This is the rotor shaft of a servo motor, 8,000 a year, running at up to 4,800 rpm with 15 N m peak. All positions run rearward from the shoulder behind the coupling end. That end is plain, 24 k6 x 50, with a DIN 332 DS M8 centre hole, and takes 750 N sideways at its middle and 300 N inwards.

A seal for a 30 mm shaft runs from 1.5 to 8.5 mm. A 30 x 55 x 13 bearing sits from 11 to 24 mm and must hold the shaft both ways. The rotor core, with a 32 mm bore, lies from 45 to 105 mm between two 3 mm plates. A 20 x 42 x 12 bearing sits from 120.5 to 132.5 mm. At 141.5 mm the shaft ends in a socket for an encoder's 9.25 mm, 1:10 taper, drawn in by an M5 screw that reaches 28 mm deep.

C45 is strong enough and can be hardened where the seal runs. The shaft is turned from both ends on centres, induction-hardened at the seal and ground on its seats.

A 36 mm collar stops the front bearing at 24 mm and the first plate at 42 mm. From there the steps only fall, 32, 25, 20 and 18 mm, so core, plates and rear bearing are all pressed on from the rear.

The seal and the front bearing share one 30 mm journal. Its lead-in rises from 27.5 mm at the shoulder to 30 mm at 2.2 mm behind it, with its edges rounded to 0.5 mm. A plain 0.5 mm chamfer would start at 29 mm, 1.5 mm too wide for the lip of a 30 mm seal, which could catch on the edge and be cut. In place, the lip runs about 6 mm behind the shoulder, well clear of the lead-in. A groove between the seal and the bearing, 28.6 mm across, takes a circlip that holds the bearing against the collar, with 0.3 mm left for a shim. Reliefs 0.3 mm deep let the wheel run out at the ground shoulders. The one behind the coupling end is the weakest section under the side load: 750 N × 25 mm on 23.4 mm gives 15 MPa. The coupling end is held to 0.02 mm of the bearing journal.

CAD program (build123d, mm):

```python
"""Shaft."""

import math
from build123d import *

LEAD = 0.5  # lead-in chamfers
SEAL_LEAD_D, SEAL_LEAD_L, SEAL_LEAD_R = 27.5, 2.2, 0.5  # the seal's lip slides up this longer one: its small end, length and rounded edges
SHIELD_Y = 135
END_D, END_FIT, END_L, END_CHAMFER = 24, 0.01, 50, 0.8
CENTRE_MOUTH, CENTRE_BORE, CENTRE_BORE_L, CENTRE_M, CENTRE_THREAD = 12, 8.4, 6, 8, 19
FRONT_BEARING, FRONT_BEARING_Y = (30, 55, 13), 11
REAR_BEARING, SPRING_H = (20, 42, 12), 2.5
REAR_BEARING_Y = SHIELD_Y - SPRING_H - REAR_BEARING[2]
FRONT_BEARING_END = FRONT_BEARING_Y + FRONT_BEARING[2]
SHAFT_RING, SHAFT_GROOVE_D, SHAFT_GROOVE_W = 1.5, 28.6, 1.6  # DIN 471 30 x 1.5
SHIM_T = 0.3
CIRCLIP_Y = FRONT_BEARING_Y - SHIM_T - SHAFT_RING
BEARING_FIT = 0.01
STACK_Y, SHEET, SHEETS = 45, 0.5, 120
STACK_L = SHEET * SHEETS
STACK_END = STACK_Y + STACK_L
SEAT_D, SEAT_FIT, COLLAR_D, STEP_D, TAIL_D = 32, 0.03, 36, 25, 18
PLATE_T = 3
RELIEF_W, RELIEF_DEPTH = 1.5, 0.3
ENCODER_Y, TAPER_D, TAPER_L, TAPER_M, TAPER_THREAD = 141.5, 9.25, 12, 5, 30
PITCH = {2.5: 0.45, 3: 0.5, 4: 0.7, 5: 0.8, 8: 1.25}
TAP_DRILL = {2.5: 2.05, 3: 2.5, 4: 3.3, 5: 4.2, 8: 6.8}
DOWN = (Align.CENTER, Align.CENTER, Align.MAX)


def lean(height, angle):
    return height * math.tan(math.radians(angle))


def half_section(points, radius=0):
    """Half a section through the z axis, from (r, z) corners; a corner with a third number is rounded to it."""
    with BuildSketch(Plane.XZ) as section:
        Polygon(*[p[:2] for p in points], align=None)
        for p in points:
            if len(p) > 2 or radius:
                fillet(section.vertices().sort_by_distance((*p[:2], 0))[0], p[2] if len(p) > 2 else radius)
    return section.sketch


def ring_section(inner, outer, z0, z1):
    return half_section([(inner / 2, z0), (outer / 2, z0), (outer / 2, z1), (inner / 2, z1)])


def drill_depth(d, thread):
    """The tap drill runs 1.6 pitches past the thread."""
    return round(thread + 1.6 * PITCH[d], 1)


def drilled(d, depth):
    """A blind hole down from z = 0, with a 140 degree point."""
    with BuildPart() as hole:
        revolve(half_section([(0, 0), (d / 2, 0), (d / 2, -depth), (0, -depth - lean(d / 2, 20))]), Axis.Z)
    return hole.part


def tapped(d, thread):
    """A blind tapped hole down from z = 0."""
    with BuildPart() as hole:
        add(drilled(TAP_DRILL[d], drill_depth(d, thread)))
        revolve(ring_section(0, d, -thread, 0), Axis.Z)
    return hole.part


END_R = (END_D + END_FIT) / 2
JOURNAL_R, REAR_JOURNAL_R, SEAT_R = (FRONT_BEARING[0] + BEARING_FIT) / 2, (REAR_BEARING[0] + BEARING_FIT) / 2, (SEAT_D + SEAT_FIT) / 2
COLLAR_END, SEAT_END, TAIL_Y = STACK_Y - PLATE_T, STACK_END + PLATE_T + 1, REAR_BEARING_Y + REAR_BEARING[2] + 1
SHAFT_FRONT_CUT = [(END_R - END_CHAMFER, -END_L), (END_R, END_CHAMFER - END_L), (END_R, 0), (SEAL_LEAD_D / 2, 0, SEAL_LEAD_R), (JOURNAL_R, SEAL_LEAD_L, SEAL_LEAD_R), (JOURNAL_R, FRONT_BEARING_END),
                   (COLLAR_D / 2 - LEAD, FRONT_BEARING_END), (COLLAR_D / 2, FRONT_BEARING_END + LEAD), (COLLAR_D / 2, COLLAR_END)]
SHAFT_REAR_CUT = [(TAIL_D / 2 - LEAD, ENCODER_Y), (TAIL_D / 2, ENCODER_Y - LEAD), (TAIL_D / 2, TAIL_Y), (REAR_JOURNAL_R - LEAD, TAIL_Y), (REAR_JOURNAL_R, TAIL_Y - 1), (REAR_JOURNAL_R, REAR_BEARING_Y),
                  (STEP_D / 2 - LEAD, REAR_BEARING_Y), (STEP_D / 2, REAR_BEARING_Y - LEAD), (STEP_D / 2, SEAT_END), (SEAT_R - LEAD, SEAT_END), (SEAT_R, SEAT_END - 1), (SEAT_R, COLLAR_END), (COLLAR_D / 2, COLLAR_END)]
TAPER_CUT = [(TAPER_D / 2 + LEAD, ENCODER_Y), (TAPER_D / 2 - 0.04, ENCODER_Y - 0.8), (TAPER_D / 2 - TAPER_L / 20, ENCODER_Y - TAPER_L)]
SHAFT_GROOVES = [(SHAFT_GROOVE_D, CIRCLIP_Y, SHAFT_GROOVE_W), (END_D - 2 * RELIEF_DEPTH, -RELIEF_W, RELIEF_W),
                 (FRONT_BEARING[0] - 2 * RELIEF_DEPTH, FRONT_BEARING_END - RELIEF_W, RELIEF_W),
                 (SEAT_D - 2 * RELIEF_DEPTH, COLLAR_END, RELIEF_W), (REAR_BEARING[0] - 2 * RELIEF_DEPTH, REAR_BEARING_Y, RELIEF_W)]

cone = (CENTRE_MOUTH - CENTRE_BORE) / 2 / lean(1, 30)
with BuildPart() as shaft:
    revolve(half_section([(0, -END_L), *SHAFT_FRONT_CUT, *SHAFT_REAR_CUT[-2::-1], (0, ENCODER_Y)]), Axis.Z)
    for root, z, width in SHAFT_GROOVES:
        revolve(ring_section(root, 2 * COLLAR_D, z, z + width), Axis.Z, mode=Mode.SUBTRACT)
    with Locations(Location((0, 0, -END_L), (180, 0, 0))):
        Cone(CENTRE_BORE / 2, CENTRE_MOUTH / 2, cone, align=DOWN, mode=Mode.SUBTRACT)
        add(drilled(CENTRE_BORE, CENTRE_BORE_L), mode=Mode.SUBTRACT)
        add(tapped(CENTRE_M, CENTRE_THREAD), mode=Mode.SUBTRACT)
    revolve(half_section([(0, ENCODER_Y), *TAPER_CUT, (0, ENCODER_Y - TAPER_L)]), Axis.Z, mode=Mode.SUBTRACT)
    with Locations((0, 0, ENCODER_Y)):
        add(tapped(TAPER_M, TAPER_THREAD), mode=Mode.SUBTRACT)

result = shaft.part
```
